An 80 mm fan blows up to 64 m³/h of warm air upward out of the top of a robot's base, and cold pipes above drip on it. This part must keep the drops out and let the air leave. Taking the fan's axis on the panel's upper face as datum, a wire screen 83.8 mm square and 3.5 mm thick lies over the fan's grille, whose slots have 2,670 mm² in all. Four M4 screws on a 71.5 mm square hold fan and screen, and can hold this part too. Sockets with cables begin 70 mm from the axis, and the beams leave 59 mm of height. The number needed is 200 a year.

A closed roof with an open rim does it, but only with sealant at its screws and under the screen: drops run off outside and the air turns out sideways. The hood is 130 mm across. It covers the screen's corners, 59 mm out at most, and stays 5 mm clear of the sockets. Its rim stands 8 mm above the panel. At the wall's inner face, where it is narrowest, that gap is π × 125 × 8 = 3,140 mm², more than the grille's 2,670 mm², and the air passes it at 5.7 m/s at most.

The roof's top lies at 27 mm. Four legs, 10 mm thick with 4.5 mm bores, stand on the screen, so the fan's own screws clamp hood, screen and fan together. But water can stand on the flat roof and seep down the bores beside the screws, and what drops off the rim can creep over the panel and under the screen to the grille. The hood alone stops neither, so it is fitted with silicone sealant under each screw head and all round under the screen's frame, outside the screw holes. The sealant is a neutral-curing one, as the vapour of the acetic kind corrodes bare metal, and it is renewed whenever the fan comes off. Walls are 2.5 mm, with a 6 mm radius round the top edge. At 200 a year a mould would not pay, so it is printed in PA12 powder, roof down, legs and all in one piece.

The part in CadQuery (millimetres):

```python
"""Fan hood. Stands on the fan's screen, z = 0 at the interface panel."""

import cadquery as cq

CLEAR = {3: 3.4, 4: 4.5, 5: 5.5, 6: 6.6, 16: 17.5}
SCREEN_T = 3.5
HOOD_D, HOOD_H, HOOD_WALL, HOOD_GAP, HOOD_LEG, HOOD_EDGE = 130, 19, 2.5, 8, 10, 6  # keeps drips off it
FAN_PITCH = 71.5
FAN_HOLES = [(i * FAN_PITCH / 2, j * FAN_PITCH / 2) for i in (-1, 1) for j in (-1, 1)]

top = HOOD_GAP + HOOD_H
hood = (
    cq.Workplane("XY", origin=(0, 0, HOOD_GAP))
    .circle(HOOD_D / 2)
    .extrude(HOOD_H)
    .faces(">Z")
    .edges()
    .fillet(HOOD_EDGE)
    .faces("<Z")
    .shell(-HOOD_WALL)
)

legs = (
    cq.Workplane("XY", origin=(0, 0, SCREEN_T))
    .pushPoints(FAN_HOLES)
    .circle(HOOD_LEG / 2)
    .extrude(top - SCREEN_T)
)
holes = (
    cq.Workplane("XY", origin=(0, 0, SCREEN_T))
    .pushPoints(FAN_HOLES)
    .circle(CLEAR[4] / 2)
    .extrude(top - SCREEN_T)
)
hood = hood.union(legs).cut(holes)  # silicone sealant goes under the screw heads and the screen's frame

result = hood
```
